A gearbox that drives one wheel of a vehicle rests on a bar and is bolted to it. It would roll about that bar under torque. This part ties its upper side to a fixed cross tube.

- The tube's face and the gearbox's upper face lie in one plane, 184 mm from the bar's face.
- Measured from the output axis along that plane, the tube has two M8 threads at -72 mm. The gearbox has two at 12 and two at 73 mm. Each pair is 33 mm apart.
- The output torque peaks at 406 N m, in both directions.
- The holes must absorb small errors of a welded frame.
- Bolts go in from above, through an open top.
- Eight a year.

The bar holds the gearbox like a hinge, so this part works as a link in its own plane. The force is 406 N m / 0.184 m = 2.2 kN, in pull or push.

A flat plate carries that easily. I cut it by laser from 4.76 mm S235, 175 x 61 mm. Across a pair of holes the section is (61 - 18) x 4.76 = 205 mm², so the stress is 11 MPa. In push, the free length between tube and gearbox is 84 mm, too short to buckle at this load.

All faces lie in one plane, so nothing is bent. The six holes are 9 mm for M8, and their play takes up the frame's errors before the bolts are tightened. About 14 mm of metal remains from hole centre to side edge, and the corners are rounded by 4 mm.

CAD program (OpenSCAD, mm):

```openscad
// Gearbox plate. Ties a gearbox to the cross tube. x is measured from the output axis, y from midway between
// the holes of a pair; z = 0 is the face that lies on tube and gearbox.

$fn = 96;

PLATE = 4.76;
CLEAR_8 = 9;
SIDES = [-1, 1];
PAD_SCREW_X = [12, 73];
PAD_SCREW_Z = [25, 58];
HANGER_X = -72;
MARGIN_X = 15;
MARGIN_Y = 14;
CORNER_R = 4;

half = (PAD_SCREW_Z[1] - PAD_SCREW_Z[0]) / 2;

// Round holes in the sketch.
module holes(d, points) {
    for (p = points)
        translate(p) circle(d = d);
}

// A polygon in the sketch, with its corners rounded by r.
module outline(points, r) {
    offset(r = r) offset(delta = -r) polygon(points);
}

function mirrored_in_y(points) = concat(
    points,
    [for (i = [len(points) - 1 : -1 : 0]) if (points[i][1] != 0) [points[i][0], -points[i][1]]]
);

linear_extrude(height = PLATE)
    difference() {
        outline(mirrored_in_y([
            [HANGER_X - MARGIN_X, half + MARGIN_Y],
            [PAD_SCREW_X[1] + MARGIN_X, half + MARGIN_Y]
        ]), CORNER_R);
        holes(CLEAR_8, [for (x = concat([HANGER_X], PAD_SCREW_X), s = SIDES) [x, s * half]]);
    }
```
